The litter rotor of a beach cleaner is a stainless tube with flexible tines. One end is driven; this part carries the other end in its bearing. Distances run outward from the tube's end.

- Tube: 40 outside, 34 inside. The part stays in it for good. The nearest tine's hole starts about 32 mm inside the end.
- A 3 mm disc, bore 32.3, is welded on at the tube's end.
- A steel side plate with a 40 mm hole stands at 20 to 26.
- Bearing insert: bore 25, from 28 to 62, fixed by a set screw.
- Load: at most 540 N across the axis, at 200 rpm. No torque leaves at this end.
- Wet, salty sand throughout. One per machine, 60 a year.

Strength hardly matters: 540 N at the bearing's middle, 45 mm from the tube, gives 24 N m, or 8 MPa on a 32 mm diameter. The fits decide the shape.

A plug of 33.6 mm goes 20 mm into the tube. It centres the part for welding and stops 12 mm short of the first tine. Next comes a 32 mm length that centres the disc and passes the side plate with 4 mm all round. It ends at 28 in a shoulder, which sets the rotor's place against the bearing insert. The journal is 24.98 mm, so the insert slides on by hand, and it stands 5 mm out beyond it.

All of this is round, so it is turned from bar, end by end. Stainless 316 matches the tube for welding and needs no coating that sand would wear off. It is passivated after welding.

CAD program (CadQuery, mm):

```python
"""Idle stub."""

import cadquery as cq

PLATE = 6
HEAD_X = 400
ROTOR_TUBE = 40
ROTOR_WALL = 3
ROTOR_HALF = 380
JOURNAL = 25
INSERT_SPAN = (2, 36)

STUB_LENGTH = HEAD_X + PLATE + INSERT_SPAN[1] + 5 - ROTOR_HALF

plug, collar = ROTOR_TUBE - 2 * ROTOR_WALL - 0.4, HEAD_X + PLATE + INSERT_SPAN[0] - ROTOR_HALF

stub = (
    cq.Workplane("XY", origin=(0, 0, -20))
    .circle(plug / 2)
    .extrude(20)
    .edges("<Z")
    .chamfer(1)
    .faces(">Z")
    .workplane()
    .circle(32 / 2)
    .extrude(collar)
    .faces(">Z")
    .workplane()
    .circle((JOURNAL - 0.02) / 2)
    .extrude(STUB_LENGTH - collar)
    .edges(">Z")
    .chamfer(1)
)

result = stub
```
